- Lid over a micro servo's gears; it also mounts the servo and keeps out 1 m of water.
- Datum: z from the servo's underside, x from mid-length.
- Sits on a deck at z 14.5, round a lip 21.1 × 10.4 × 1.1 mm, from x −10.7 to 10.4, with cut corners and a 0.5 mm cord seal.
- Output shaft, 5.9 mm, at x −5.75: bush 7.6 × 1.4 mm from z 20.72, 200 N; 0.6 mm O-ring above.
- Pin bush, 2.2 mm, at x 0.25, top z 22.37, 90 N.
- Pin, 0.8 mm, at (4.57, −2.90), tip z 20.5; its gear, 4.44 mm, top z 16.9, must be kept down.
- Wheels: 9.7 mm at the shaft, up to z 20.4; 9.05 mm at x 0.25, up to z 18.35.
- Screws, 1.2 mm, from below at (±9.9, ±4.9), tips z 18.3.
- Frame: 23 × 13 mm opening, 4 mm posts 27.2 mm apart.
- Horn turns above z 24.
- Gear centres within 0.02 mm, also wet. 30,000 a year.

This lid supports two pins and the output shaft, so their seats must keep their places when wet. Glass-filled PBT hardly swells. The mould's core forms the register and all the seats, so their positions come from one piece of steel.

The register fits round the deck's lip with 0.04 mm of play a side. Just below it, the gland squeezes the 0.5 mm cord to 0.38 mm.

The roof is 1.1 mm thick at z 22.5. A boss rises to z 23.5 round the shaft and holds the bush seat, the O-ring's gland and a 6.1 mm hole, one above the other. Inside, 0.9 mm of wall surrounds the bush.

A narrow pad stops 0.12 mm above the small gear and keeps it down. The pin's boss ends at z 19, clear of the 9.05 mm wheel.

Tabs 2.5 mm thick and 31 mm over all take the posts in 4.1 mm notches, open at the ends. The screws form their threads in 1.0 mm pilots, 4.4 mm deep.

CAD program (CadQuery, mm):

```python
"""Top cover. Register, glands and seats are all formed by the mould's core, whose pins are tuned until the gears' centres hold 0.02."""

from math import acos, copysign, cos, radians, sin, sqrt, tan
import cadquery as cq

LENGTH, WIDTH, HEIGHT = 22.6, 12.6, 23.5
EDGE = 0.5  # chamfer, on upright corners too
DRAFT = 0.6
DECK_Z = 14.5


class Gear:
    def __init__(self, module, teeth, d):
        self.module, self.teeth, self.d = module, teeth, d


MAIN_WHEEL, MAIN_PINION = Gear(0.3, 31, 9.7), Gear(0.3, 9, 3.42)  # the third and the last mesh
BOTTOM_WHEEL, FIRST_PINION = Gear(0.2, 43, 8.82), Gear(0.2, 9, 2.3)
FIRST_WHEEL, MOTOR_PINION = Gear(0.2, 21, 4.44), Gear(0.2, 9, 2.3)
SPLINE = Gear(0.23, 25, 5.9)  # 25-tooth servo horn spline


def centres(a, b):
    return a.module * (a.teeth + b.teeth) / 2


OUTPUT_X = 5.55 - LENGTH / 2
PIN_X = OUTPUT_X + centres(MAIN_WHEEL, MAIN_PINION)
MOTOR_X = 5.35
FIRST_REACH, MOTOR_REACH = centres(BOTTOM_WHEEL, FIRST_PINION), centres(FIRST_WHEEL, MOTOR_PINION)
FIRST_ANGLE = -acos((FIRST_REACH**2 + (MOTOR_X - PIN_X) ** 2 - MOTOR_REACH**2) / (2 * FIRST_REACH * (MOTOR_X - PIN_X)))
FIRST_X, FIRST_Y = PIN_X + FIRST_REACH * cos(FIRST_ANGLE), FIRST_REACH * sin(FIRST_ANGLE)
PUSH = 0.01
COVER_PLAY, WHEEL_PLAY = 0.12, 0.13  # under the cover: end float, and room round the wheels
BREAK, LEAD_IN = 0.1, 0.3
FIRST_FACE = 0.9
OUTPUT_FACE = 1.8
OUTPUT_WHEEL_Z = 18.6
FIRST_WHEEL_Z = 16.0  # and the motor pinion, which is as wide
TOP_PINION_Z = 20.45  # its upper end
FIRST_PIN_D = 0.8
PIN_BUSH_D, PIN_BUSH_H, PIN_BUSH_Z = 2.2, 1.8, TOP_PINION_Z + COVER_PLAY  # spreads the gear pin's 90 N into the cover
SHAFT_D = SPLINE.d
SHOULDER_H = 0.2
BUSH_D, BUSH_H = 7.6, 1.4
BUSH_Z = OUTPUT_WHEEL_Z + OUTPUT_FACE + SHOULDER_H + COVER_PLAY
SQUEEZE = 0.24
CORD, SHAFT_CORD = 0.5, 0.6
GLAND = CORD * (1 - SQUEEZE)
GLAND_W = 1.25  # width of a gland, in cords
SHAFT_GLAND_D, SHAFT_GLAND_H = SHAFT_D + 2 * SHAFT_CORD * (1 - SQUEEZE), 0.8
SHAFT_HOLE_D = 6.1
LIP_X, LIP_Y, LIP_CUT, LIP_R = 10.4, 5.2, 12.8, 1.5
LIP_NOSE = 0.3  # the nose lies outside the wheels, so that the cover's register passes them unbroken
LIP_PLAY = 0.04
SCREW_X, SCREW_Y = 9.9, 4.9
SCREWS = [(i * SCREW_X, j * SCREW_Y) for i in (-1, 1) for j in (-1, 1)]
SCREW_D = 1.2
PILOT_D, PILOT_H = 1.0, 4.4
TAB_SPAN, TAB_H = 31, 2.5
MOUNT_PITCH, MOUNT_D, MOUNT_LIP_R = 27.2, 4.1, 0.25
ROOF_Z, SLOPE_X, SLOPE = 22.5, 3.3, 20
BOSS_D = 10.9
LOBE_X, LOBE_W, LOBE_Z = 0.55, 5, 23.3
DIMPLE_X, DIMPLE_D, DIMPLE_Z = 1.65, 2.2, 23.05
RIDGE_W, BLEND_R, ROUND = 2.5, 0.5, 0.2
ROOF_T = 1.1
BUSH_BOSS_D, PIN_BUSH_BOSS_D, PIN_BOSS_D, RIB = 9.4, 4, 2.6, 0.9
FIRST_BOSS_Z, FIRST_HOLE_Z, REGISTER_Z = 19, 20.7, 15.7  # the boss stays 0.5 above the top wheel at the end of its float
KEEPER_FROM, KEEPER_TO = 0.7, 1.55  # radii between which a pad keeps the first gear down, inside its teeth


def octagon(grow=0, nose=LIP_NOSE):
    """The lip's outline, grown all round."""
    x, y, cut = LIP_X + grow, LIP_Y + grow, LIP_CUT + grow * sqrt(2)
    half = [(x, cut - x), (cut - y, y), (y - cut, y), (-x, cut - x)]
    corners = half + [(-u, -v) for u, v in half]
    corners = [(u - nose, v - copysign(nose, v)) if u == -x else (u, v) for u, v in corners]
    return cq.Sketch().polygon(corners + corners[:1]).vertices().fillet(max(LIP_R + grow, 0.3)).reset()


def plate(length, width, at=(0, 0)):
    return cq.Sketch().push([at]).rect(length, width).reset()


def slot(reach, width, x):
    """A slot along x, centred at x, with its ends' centres so far apart."""
    return cq.Sketch().push([(x, 0)]).slot(reach, width).reset()


def drafted(sketch, z0, z1, angle=DRAFT):
    """The sketch extruded from height z0 to z1, narrowing on the way by the draft angle."""
    return cq.Workplane("XY", origin=(0, 0, z0)).placeSketch(sketch).extrude(z1 - z0, taper=angle)


def cone(d, z0, z1, angle=DRAFT, at=(0, 0)):
    """A disc drafted in the same way."""
    h = abs(z1 - z0)
    end = d / 2 - h * tan(radians(angle))
    return cq.Workplane(obj=cq.Solid.makeCone(d / 2, end, h, cq.Vector(at[0], at[1], z0), cq.Vector(0, 0, z1 - z0)))


def turned(x, y, *points):
    """Half section, as (radius, height), revolved about the upright axis at x, y."""
    return cq.Workplane("XZ", origin=(x, y, 0)).polyline(points).close().revolve(360, (0, 0, 0), (0, 1, 0))


def countersunk(x, y, r, sink_r, mouth, end, angle):
    """A hole going up from its countersunk mouth, with the way to the mouth cleared."""
    return turned(x, y, (0, 2 * mouth - end), (sink_r, 2 * mouth - end), (sink_r, mouth),
                  (r, mouth + (sink_r - r) / tan(radians(angle / 2))), (r, end), (0, end))


def above_roof(below=0):
    """All that lies above the sloping roof, or above a plane so far below it."""
    normal = cq.Vector(sin(radians(SLOPE)), 0, cos(radians(SLOPE)))
    down = cq.Vector(cos(radians(SLOPE)), 0, -sin(radians(SLOPE)))
    plane = cq.Plane(cq.Vector(SLOPE_X, 0, ROOF_Z) - normal * below, down, normal)
    return cq.Workplane(plane).rect(2 * LENGTH, 2 * WIDTH).extrude(HEIGHT)


def top_cover_skin():
    housing = (
        drafted(plate(LENGTH, WIDTH), DECK_Z, ROOF_Z)
        .cut(above_roof())
        .edges()
        .filter(lambda e: e.Center().z > DECK_Z + 1 and abs(e.Center().x - SLOPE_X) > 0.1)
        .chamfer(EDGE)
    )
    plan = (
        cq.Sketch()
        .rect(TAB_SPAN, WIDTH)
        .push([(-MOUNT_PITCH / 2, 0), (MOUNT_PITCH / 2, 0)])
        .circle(MOUNT_D / 2, mode="s")
        .reset()
        .clean()
        .vertices("(<X or >X) and (not (<Y or >Y))")
        .fillet(MOUNT_LIP_R)
        .reset()
    )
    tabs = (
        drafted(plan, DECK_Z, DECK_Z + TAB_H)
        .edges()
        .filter(lambda e: e.Center().z > DECK_Z + 1 and abs(e.Center().y) > WIDTH / 2 - EDGE)
        .chamfer(EDGE)
    )
    lobe = drafted(slot(3, LOBE_W, LOBE_X - 1.5), ROOF_Z, LOBE_Z, 5).faces(">Z").edges().fillet(ROUND)
    boss_z = ROOF_Z - EDGE - 0.1
    # the boss's top, and the ridge that blends into it
    crown_r, ridge = BOSS_D / 2 - (LOBE_Z - boss_z) * tan(radians(2)), RIDGE_W / 2
    reach = sqrt((crown_r + BLEND_R) ** 2 - (ridge + BLEND_R) ** 2)  # from the boss's axis to the blends' centres, along x
    blend_x = OUTPUT_X + reach
    touch_x = OUTPUT_X + reach * crown_r / (crown_r + BLEND_R)
    touch_y = (ridge + BLEND_R) * crown_r / (crown_r + BLEND_R)
    crown = (
        cq.Workplane("XY", origin=(0, 0, LOBE_Z))
        .moveTo(touch_x, touch_y)
        .threePointArc((OUTPUT_X - crown_r, 0), (touch_x, -touch_y))
        .tangentArcPoint((blend_x, -ridge), relative=False)
        .lineTo(PIN_X, -ridge)
        .threePointArc((PIN_X + ridge, 0), (PIN_X, ridge))
        .lineTo(blend_x, ridge)
        .tangentArcPoint((touch_x, touch_y), relative=False)
        .close()
        .extrude(HEIGHT - LOBE_Z, taper=45)
    )
    return (
        housing.union(tabs)
        .union(lobe)
        .union(cone(BOSS_D, boss_z, LOBE_Z, 2, (OUTPUT_X, 0)))
        .union(crown)
        .cut(cone(DIMPLE_D + 2 * ROUND, HEIGHT, DIMPLE_Z, 45, (DIMPLE_X, 0)))
    )


def at_roof(size, z):
    """What a boss's width at height z has grown to at the roof."""
    return size + 2 * (ROOF_Z - z) * tan(radians(DRAFT))


keeper_z = FIRST_WHEEL_Z + FIRST_FACE + COVER_PLAY
rib_z = keeper_z + LEAD_IN
room = (
    drafted(octagon(GLAND), DECK_Z, DECK_Z + CORD * GLAND_W, 0)  # the upper seal's gland, with a shoulder all round
    .union(drafted(octagon(GLAND + BREAK), DECK_Z, DECK_Z + 2 * BREAK, 45))  # leads the seal in
    .union(drafted(octagon(LIP_PLAY), DECK_Z, REGISTER_Z, 0))  # locates on the lip
    .union(drafted(octagon(-0.1, nose=0), REGISTER_Z, ROOF_Z - ROOF_T, 0.5))
)
for gear, x, y in ((MAIN_WHEEL, OUTPUT_X, 0), (FIRST_WHEEL, FIRST_X, FIRST_Y)):  # pockets for the wheels, wholly above and inside the register
    room = room.union(cone(gear.d + 2 * WHEEL_PLAY, REGISTER_Z, ROOF_Z - ROOF_T, 0.3, (x, y)))
room = room.cut(above_roof(ROOF_T))
bosses = [
    drafted(slot(BUSH_BOSS_D, at_roof(BUSH_BOSS_D, BUSH_Z), OUTPUT_X - BUSH_BOSS_D / 2), ROOF_Z, BUSH_Z),
    cone(PIN_BUSH_BOSS_D, BUSH_Z, ROOF_Z, -DRAFT, (PIN_X, 0)),
    cone(PIN_BOSS_D, FIRST_BOSS_Z, ROOF_Z, -DRAFT, (FIRST_X, FIRST_Y)),
    drafted(plate(at_roof(RIB, rib_z), at_roof(3, rib_z), (FIRST_X, FIRST_Y - KEEPER_FROM - 1.5)), ROOF_Z, rib_z),
    drafted(plate(RIB, KEEPER_TO - KEEPER_FROM, (FIRST_X, FIRST_Y - (KEEPER_FROM + KEEPER_TO) / 2)), rib_z, keeper_z, 5),
]
for boss in bosses:
    room = room.cut(boss)

cover = top_cover_skin().cut(room)
seat, gland, step_z, lip_z = BUSH_D / 2, SHAFT_GLAND_D / 2, BUSH_Z + BUSH_H, BUSH_Z + BUSH_H + SHAFT_GLAND_H
# bush seat, seal gland and shaft hole
cover = cover.cut(turned(OUTPUT_X, 0, (0, BUSH_Z), (seat + 0.15, BUSH_Z), (seat, BUSH_Z + LEAD_IN), (seat, step_z), (gland, step_z), (gland, lip_z),
                         (SHAFT_HOLE_D / 2, lip_z), (SHAFT_HOLE_D / 2, HEIGHT), (0, HEIGHT)))
seats = [(PIN_X, 0, PIN_BUSH_D, BREAK, BUSH_Z, PIN_BUSH_Z + PIN_BUSH_H), (FIRST_X, FIRST_Y, FIRST_PIN_D + PUSH, LEAD_IN, FIRST_BOSS_Z, FIRST_HOLE_Z)]
for x, y, d, lead_in, mouth, end in seats:
    cover = cover.cut(countersunk(x, y, d / 2, d / 2 + lead_in, mouth, end, 75))
for x, y in SCREWS:  # the long taper keeps the thread's pressure off the seal's wall
    cover = cover.cut(countersunk(x, y, PILOT_D / 2, SCREW_D / 2 + 0.02, DECK_Z, DECK_Z + PILOT_H, 20))

result = cover
```
